A flat sheet roof has to come off a machine cabinet for crane access. It needs a firm edge to land on, at the top of the posts and walls.

Requirements, measured from the cabinet's vertical axis (x right, y rear):
- The walls' inner faces run on a 623 mm radius round the front to 99° each side, then to (±559, 453), (±360.6, 998) and straight across the back.
- Six 40 mm square posts end under it, each touching the wall's inner face. Their centres are at (±592, 114), (±523, 493) and (±332, 978).
- The roof has 6.5 mm holes for M5 screws at (0, -600), (±520, -300), (±560, 300) and (±300, 975).
- Roof and lamps weigh about 27 kg.
- The middle must stay open for lowering an arm and a 1,100 mm table.
- 40 are needed a year.

A closed ring holds posts and walls in position while they are welded, so I cut it in one piece from 5 mm S235 by laser. No joints have to be lined up.

The ring is 48 mm wide. Each post takes up the outer 40 mm, which leaves 8 mm inside it for a weld. The opening is still about 1,150 mm across at the table, so the 1,100 mm disc passes.

Seven holes are threaded M5 straight into the plate; 5 mm gives six turns, enough for a 27 kg roof. The screws stand up to 1.6 m apart on a welded ring, and the roof's 6.5 mm holes absorb the error. Paint matches the frame.

The model, in FreeCAD:

```python
"""Roof rim."""

import math
import FreeCAD as App
import Part
from FreeCAD import Vector

R = 625
SKIN = 2
WRAP = 99  # the round front runs on into the flanks
FLANK = 360
KINK, REAR = 11, 1000  # the cabinet narrows toward the rear
PLATE = 5  # the rim's thickness
RIM_W = 50
ROOF_SCREWS = [(0, -600), (520, -300), (-520, -300), (560, 300), (-560, 300), (300, 975), (-300, 975)]


def sin(a):
    return math.sin(math.radians(a))


def cos(a):
    return math.cos(math.radians(a))


def polar(r, a):
    return Vector(r * sin(a), -r * cos(a), 0)


def wall_corners(inset):
    """Where the right wall leaves the round front, where it kinks and where it ends."""
    start = polar(R - inset, WRAP)
    kink = start + Vector(cos(WRAP), sin(WRAP), 0) * (FLANK - inset * math.tan(math.radians(KINK / 2)))
    return start, kink, kink + Vector(cos(WRAP + KINK), sin(WRAP + KINK), 0) * ((REAR - inset - kink.y) / sin(WRAP + KINK))


def plan(inset):
    right = wall_corners(inset)
    left = [Vector(-p.x, p.y, 0) for p in right]
    front = Part.Arc(left[0], Vector(0, inset - R, 0), right[0]).toShape()
    walls = Part.makePolygon([*right, *left[::-1]])
    return Part.Face(Part.Wire([front, *walls.Edges]))


part = plan(SKIN).extrude(Vector(0, 0, PLATE))
part = part.cut(plan(RIM_W).extrude(Vector(0, 0, PLATE)))
part = part.cut([Part.makeCylinder(5 / 2, PLATE, Vector(x, y, 0)) for x, y in ROOF_SCREWS])

result = part
Part.show(result)
```
